This is the lock button that a passenger sees and touches at the window sill of a car door.

- It goes on the end of a steel rod 3.6 mm thick, with an M4 × 0.7 thread over its last 9.5 mm.
- It slides in an 8 mm hole in the door's trim, which guides both button and rod. Travel is 11 mm, and the button may not leave the hole.
- Fingers push and pull it with up to 15 N.
- The fitter must be able to set its height a little.
- No metal may show at the top, and no sharp edge.
- -40 to +80 °C.

200,000 are needed a year.

Acetal slides well in the trim's hole and takes a thread, so the button is a plain round moulding, cored from below and then tapped M4.

It is 7.5 mm across at the mouth and tapers to 7.1 mm at the top, which gives draft and play in the 8 mm hole. At 23 mm long it keeps 4 mm in the guide over its 11 mm of travel, and 8 mm still stands above the trim when the button is down (23 - 4 - 11 = 8 mm), to be gripped. At 15 mm long nothing would stand out (15 - 4 - 11 = 0 mm), and fingers could push it but not pull it up again. The top edge has a 1 mm radius for the finger.

The rod is screwed 8 mm in, two diameters, ample for 15 N. The hole goes on 10.2 mm past the rod's tip, tapped for the first 1 mm, and the rod has 1.5 mm of thread left, so the button can be turned further down to set its height. Above the hole 1.2 mm of plastic stays closed and hides the metal; the core reaches that high because a solid top would sink as it cools. Below the thread the bore widens to about 5 mm and slips easily over the rod.

The part in CadQuery (millimetres):

```python
"""Rod end. The lock button, screwed on."""

import cadquery as cq

ROD_THREAD = (4, 9.5, 0.7)
ROD_END = (7.5, 23, 11.4, 8)  # diameter; length, of which 8 mm stays above the trim; how far it stands past the rod, and how far it is screwed on


def profile(corners):
    """An outline through (x, y) or (x, y, corner radius)."""
    points = [c[:2] for c in corners]
    sketch = cq.Sketch().polygon(points + points[:1])
    for x, y, radius in [c for c in corners if len(c) > 2]:
        nearest = cq.selectors.NearestToPointSelector((x, y, 0))
        sketch = sketch.reset().vertices(nearest).fillet(radius)
    return sketch.reset()


def spun(corners):
    """A round piece about z, from (radius, z) corners."""
    return cq.Workplane("XZ").placeSketch(profile(corners)).revolve(360, (0, 0, 0), (0, 1, 0))


bore = ROD_THREAD[0]

d, length, top, screwed = ROD_END
r, mouth, clear = d / 2, top - length, ROD_THREAD[0] / 2 + 0.4

result = spun([
    (0, top - 1.2),  # the core ends below a closed top
    (bore / 2, top - 1.2),
    (bore / 2, -screwed),
    (clear, -screwed - 0.1),
    (clear + 0.1, mouth),
    (r, mouth, 0.4),
    (r - 0.2, top, 1),
    (0, top),
])
```
